- Holds an eye that leads the needle thread from the check spring up to the take-up lever of a sewing machine. Shifting the eye sideways adjusts the thread's path.
- Datum: an M4 tapped hole in the head's flat front; x to the right, y up, z outward. The screw's head is 7.6 mm across.
- The eye stands at y = 12.75 and z = 7 mm, and is adjustable from x = 14.5 to 17.5 mm. The thread passes through it upward.
- A wire guide, 2.5 mm thick, stands at x = 26, y = 8.5 mm. At z = 10 mm it bends and runs to the left, across this part.
- Above y = 12.5 mm, room ends at x = 23 mm, where the take-up lever's slot begins.
- The thread is 0.4 mm thick and pulls with up to 5 N, so at most 10 N acts on the eye.
- Needed: 2,000 a year.

An eye is wanted in front of the head and above a wire that crosses the same place. A flat plate can pass behind that wire and turn outward beyond it, so the part is cut by laser from 1.5 mm DC01 and bent once.

The finger is 8 mm wide and stands 2.2 mm above the wire. To its right the plate steps back down, which leaves room for the wire's post. The bend's inside radius equals the sheet's thickness. With 10 N at the eye, the finger's root sees 10 x 6.25 / (8 x 1.5²/6) = 21 N/mm², which is little for this steel.

The slot is 4.5 mm wide and lets the plate shift 3 mm under its M4 screw. The plate is 9 mm wide there, so the screw's head bears on both sides of the slot.

The eye is a 2.5 mm hole. Tumbling takes off the edges that would fray the thread, and nickel keeps the surface smooth and free of rust.

The model, in CadQuery:

```python
"""Thread regulator. Its finger is bent forward over the wire guide; the thread goes from the check spring through its eye to the take-up."""

import cadquery as cq

CLEAR = {1.6: 1.8, 2: 2.4, 3: 3.4, 4: 4.5, 5: 5.5, 6: 6.6, 8: 9}
REGULATOR_SHEET, REGULATOR_EYE = 1.5, (17.5, 12.75, 7)


(x, y, z), thick = REGULATOR_EYE, REGULATOR_SHEET
plate = (
    cq.Workplane("XY")
    .polyline([(-4.5, -4.5), (29, -4.5), (29, 4.5), (x + 4, 4.5), (x + 4, 9), (x - 4, 9), (9, 4.5), (-4.5, 4.5)])
    .close()
    .extrude(thick)
)
plate = plate.edges("|Z and <X").fillet(4)
plate = plate.edges("|Z and >X").fillet(1)
plate = plate.edges(cq.selectors.NearestToPointSelector((x + 4, 4.5, thick / 2))).fillet(1)
plate = plate.edges(cq.selectors.NearestToPointSelector((9, 4.5, thick / 2))).fillet(2)

front, back = y + thick / 2, y - thick / 2
finger = (
    cq.Workplane("YZ", origin=(x - 4, 0, 0))
    .polyline([(4, 0), (front, 0), (front, z + 3), (back, z + 3), (back, thick), (4, thick)])
    .close()
    .extrude(8)
)
finger = finger.edges(cq.selectors.NearestToPointSelector((x, front, 0))).fillet(2 * thick)
finger = finger.edges(cq.selectors.NearestToPointSelector((x, back, thick))).fillet(thick)

slot = cq.Workplane("XY").center(1.5, 0).slot2D(3 + CLEAR[4], CLEAR[4]).extrude(thick)
eye = cq.Workplane("XZ", origin=(x, y + thick, z)).circle(2.5 / 2).extrude(2 * thick)

result = plate.union(finger).cut(slot).cut(eye)
```
